Design the side wall of a classical guitar's body.

- Two per guitar, 10,000 a year; one shape must serve left and right.
- Its outer face follows half the body's outline. From the neck end: straight to 34 mm from the centre line, then tangent arcs (radius/turn) 160/19°, 83/69°, 180/24°, 66/56° reversed, 495/12°, 170/37°, 113/61°, 300/14°, then straight toward the centre.
- The body is 100 mm deep. Edging strips 6 mm high take the top and bottom corners.
- At the neck, a dovetail passes between the two sides, 23 mm wide at the body's top and narrowing evenly to 11.5 mm at the back edging. The neck's heel, at least 27 mm wide, covers the gap. At the tail, a 16 mm strip fills the gap.
- Blocks reaching 32 mm either side of the centre are glued inside both ends, and 5 mm linings inside both long edges.
- It carries part of a steady 400 N string pull, at 30 to 70% humidity.

The waist decides how this is made. A solid 2 mm strip bent to a 66 mm radius would stretch about 1.5% at its surface. Thin veneers, faced with mahogany and glued together in a hot form, strain much less each, and the laminate keeps its shape when the air dries.

At 2 mm the wall is light. The linings and blocks supply the glue area that so thin an edge lacks.

The height is 88 mm, the body's 100 less the two edgings. The section is a plain rectangle with nothing cut into it, so the same piece turned over makes the opposite side, and one form serves all 10,000.

The neck end stops 11.6 mm from the centre, 0.1 clear of the dovetail at its widest, at the body's top. The dovetail narrows toward the back but the end is square, so that the piece can be turned over: the gap grows from 0.5 mm at the wall's upper edge to 5.8 mm at its lower, all behind the heel. The tail end stops at 8 mm, against the strip. The outside is lacquered before assembly.

The part in FreeCAD (millimetres):

```python
"""Side."""

from math import copysign, cos, radians, sin, tan
import FreeCAD as App
import Part
from FreeCAD import Vector

BOUTS = [(160, 19), (83, 69), (180, 24), (66, -56), (495, 12), (170, 37), (113, 61), (300, 14)]  # radius and turn, neck to tail
NECK_FLAT = 34
DEPTH = 100
SIDE_T, BINDING_H = 2, 6
SIDE_H = DEPTH - 2 * BINDING_H
END_STRIP_W = 16
GLUE = 0.1
DOVETAIL_W = 22
DOVETAIL_ANGLE = 14


def half_outline(inset):
    """The arcs of the treble half of the body's edge, neck to tail: a start point, then a middle and an end for each."""
    x, y, heading = NECK_FLAT, -inset, 0
    points = [Vector(x, y, 0)]
    for radius, turn in BOUTS:
        r = copysign(radius, turn) - inset  # negative where the edge bends outward
        cx, cy = x + r * sin(heading), y - r * cos(heading)
        for _ in range(2):
            heading -= radians(turn / 2)
            x, y = cx - r * sin(heading), cy + r * cos(heading)
            points.append(Vector(x, y, 0))
    return points


def make_arcs(points):
    return [Part.Arc(start, middle, end).toShape()
            for start, middle, end in zip(points[0::2], points[1::2], points[2::2])]


def dovetail_half(y):
    return DOVETAIL_W / 2 - y * tan(radians(DOVETAIL_ANGLE))


def make_rib(thickness, height, start, end):
    """A rib from x = start at the neck to x = end at the tail."""
    outer, inner = half_outline(0), half_outline(thickness)
    neck_end = Part.makePolygon([inner[0], Vector(start, -thickness, 0), Vector(start, 0, 0), outer[0]])
    tail_end = Part.makePolygon([outer[-1], Vector(end, outer[-1].y, 0), Vector(end, inner[-1].y, 0), inner[-1]])
    edges = neck_end.Edges + make_arcs(outer) + tail_end.Edges + make_arcs(inner[::-1])
    return Part.Face(Part.Wire(edges)).extrude(Vector(0, 0, height))


side = make_rib(SIDE_T, SIDE_H, dovetail_half(-SIDE_T) + GLUE, END_STRIP_W / 2)

result = side
Part.show(result)
```
